- Upright that carries the lift rail of an indoor drop tester.
- Datum: deck surface, on the column's axis.
- Deck: an M8 screw comes up the axis, 12 mm into the column.
- Top beam: underside at 1,990 mm; its M8 screw enters 13.5 mm.
- Front, 20 mm from the axis: a 15 mm wide rail from 180 to 1,960 mm, with M4 screws every 60 mm.
- One side: three sensor brackets, M5, adjustable over the height.
- Rear, 20 mm from the axis: panes, M5, at 88.5, 237, 1,077 and 1,917 mm.
- Load: 650 N on the lift, 42 mm to one side of the axis and 61 mm ahead of it, if the drive jams.
- 60 a year.

Fixings are needed on three sides, and some of them must slide. Standard 40 × 40 mm slotted profile in 6063-T6 provides this with no machining along its length, so the column is only sawn and tapped.

It is cut to 1,990 mm, deck to beam. The core hole is tapped M8, 16 mm deep, at both ends, which covers the 12 and 13.5 mm of screw. The front slot is 8.2 mm wide at its mouth and 23 mm behind the 2 mm lips, so a threaded bar can lie inside and take all the rail screws. Nuts in the side slot let the sensors move to any height.

A jammed drive makes 650 N × 0.042 m = 27 N·m sideways and 650 N × 0.061 m = 40 N·m forwards. On a section modulus of about 4.3 cm³ they add up to about 16 MPa at one corner.

The model, in CadQuery:

```python
"""Column."""

import cadquery as cq

TAP_DRILL = {3: 2.5, 4: 3.3, 5: 4.2, 6: 5, 8: 6.8, 10: 8.5}
DECK_TOP = 90
PROFILE, SLOT, LIP, SLOT_DEPTH = 40, 8.2, 2, 13.5
HALF = PROFILE / 2
CAVITY, CAVITY_DEPTH, SLOT_FLOOR, CORNER_VOID = 23, 7, 10, 4.5
CORE_THREAD = 16
GUARD_TOP = 2080
POST_L = GUARD_TOP - DECK_TOP


def profile_outline():
    """Outline of the slotted profile."""
    half_slot = [(HALF, SLOT / 2), (HALF - LIP, SLOT / 2), (HALF - LIP, CAVITY / 2), (HALF - CAVITY_DEPTH, CAVITY / 2), (HALF - SLOT_DEPTH, SLOT_FLOOR / 2)]
    side = [(HALF, 1 - HALF), *[(u, -v) for u, v in half_slot], *reversed(half_slot), (HALF, HALF - 1)]
    quarters = [lambda u, v: (u, v), lambda u, v: (-v, u), lambda u, v: (-u, -v), lambda u, v: (v, -u)]
    return [turn(*p) for turn in quarters for p in side]


def make_profile(length, threads=()):
    """Profile along z. threads: the tapped ends, 0 and 1."""
    void_pitch = 2 * (HALF - LIP) - CORNER_VOID
    profile = (
        cq.Workplane("XY")
        .circle(TAP_DRILL[8] / 2)
        .polyline(profile_outline())
        .close()
        .rarray(void_pitch, void_pitch, 2, 2)
        .rect(CORNER_VOID, CORNER_VOID)
        .extrude(length)
    )
    for end in threads:
        thread = cq.Workplane("XY", origin=(0, 0, end * (length - CORE_THREAD))).circle(8 / 2).extrude(CORE_THREAD)
        profile = profile.cut(thread)
    return profile


result = make_profile(POST_L, (0, 1))
```
